A light side door, 10 mm thick and about 3 kg, closes a 920 mm high opening in a machine's hood, and this part is the upright of its frame on the hinge side; each machine has a left and a right door, 240 uprights a year in all. Measured from the door's middle height and its hinge edge, two cross rails of the same thickness end 40 mm in, with M4 screw ports at ±437 mm, and two hinges bring M5 bolts at ±300 mm, 20 mm in. A 3 mm acrylic pane has its edge 34.5 mm in and moves up to 1.5 mm either way as it warms; someone may lean on the far edge, 474 mm from the hinge edge, with 100 N.

The upright is 914 mm long, which leaves 3 mm at top and bottom. It is sawn from a 40 x 10 mm 6063-T6 door profile with a groove 3.5 mm wide and 7 mm deep. The groove's floor lies 33 mm in, so the pane has its 1.5 mm to grow and stays at least 4 mm deep in the groove.

The profile is hollow on both sides of a 9 mm wide core. The hinge bolts pass through that core, so tightening them does not crush the section. A hand at the far edge pulls about 100 N x 450/600 = 75 N at each hinge, little for an M5.

The corner screws enter from the hinge edge. Their 7.5 mm counterbores go 16 mm deep, through the outer hollow, so that the heads bear on the core.

Holes and section are symmetrical, so one part serves both doors.

CAD program (CadQuery, mm):

```python
"""Hinge stile: z = 0 is the door's middle height, and the hinge edge lies at x = -20."""

import cadquery as cq

TAP_DRILL = {3: 2.5, 4: 3.3, 5: 4.2, 6: 5, 8: 6.8, 14: 13}
CLEAR = {3: 3.4, 4: 4.5, 5: 5.5, 6: 6.6, 8: 9}
COUNTERBORE = {3: 6.2, 4: 7.5, 5: 9.5, 6: 11}
SIDES = (-1, 1)
PROFILE = 40
HOOD_H = 1000
SASH_W, SASH_T, SASH_GAP, GROOVE, GROOVE_W = 40, 10, 3, 7, 3.5  # frames of the side doors
SASH_H = HOOD_H - 2 * PROFILE - 2 * SASH_GAP
HINGE_Z = 300


def rounded_bar(width, thickness, radius, length):
    return cq.Workplane("XY").box(width, thickness, length).edges("|Z").fillet(radius)


def sash_profile(length):
    """Door frame section: the pane's groove looks along +x, the screw port lies on the axis."""
    groove = cq.Workplane("XY").box(2 * GROOVE, GROOVE_W, length).translate((SASH_W / 2, 0, 0))
    port = cq.Workplane("XY").circle(TAP_DRILL[4] / 2).extrude(length / 2, both=True)
    return (
        rounded_bar(SASH_W, SASH_T, 1, length)
        .cut(groove)
        .cut(rounded_bar(14, SASH_T - 3, 0.8, length).translate((-11.5, 0, 0)))
        .cut(rounded_bar(7, SASH_T - 3, 0.8, length).translate((8, 0, 0)))
        .cut(port)
    )


def make_lock_stile():
    return (
        sash_profile(SASH_H)
        .copyWorkplane(cq.Workplane("ZY", origin=(-SASH_W / 2, 0, 0)))
        .pushPoints([(s * (SASH_H - SASH_W) / 2, 0) for s in SIDES])
        .cboreHole(CLEAR[4], COUNTERBORE[4], 16, SASH_W)
    )


stile = (
    make_lock_stile()
    .copyWorkplane(cq.Workplane("ZX", origin=(0, SASH_T / 2, 0)))
    .pushPoints([(s * HINGE_Z, 0) for s in SIDES])
    .hole(CLEAR[5], SASH_T)
)

result = stile
```
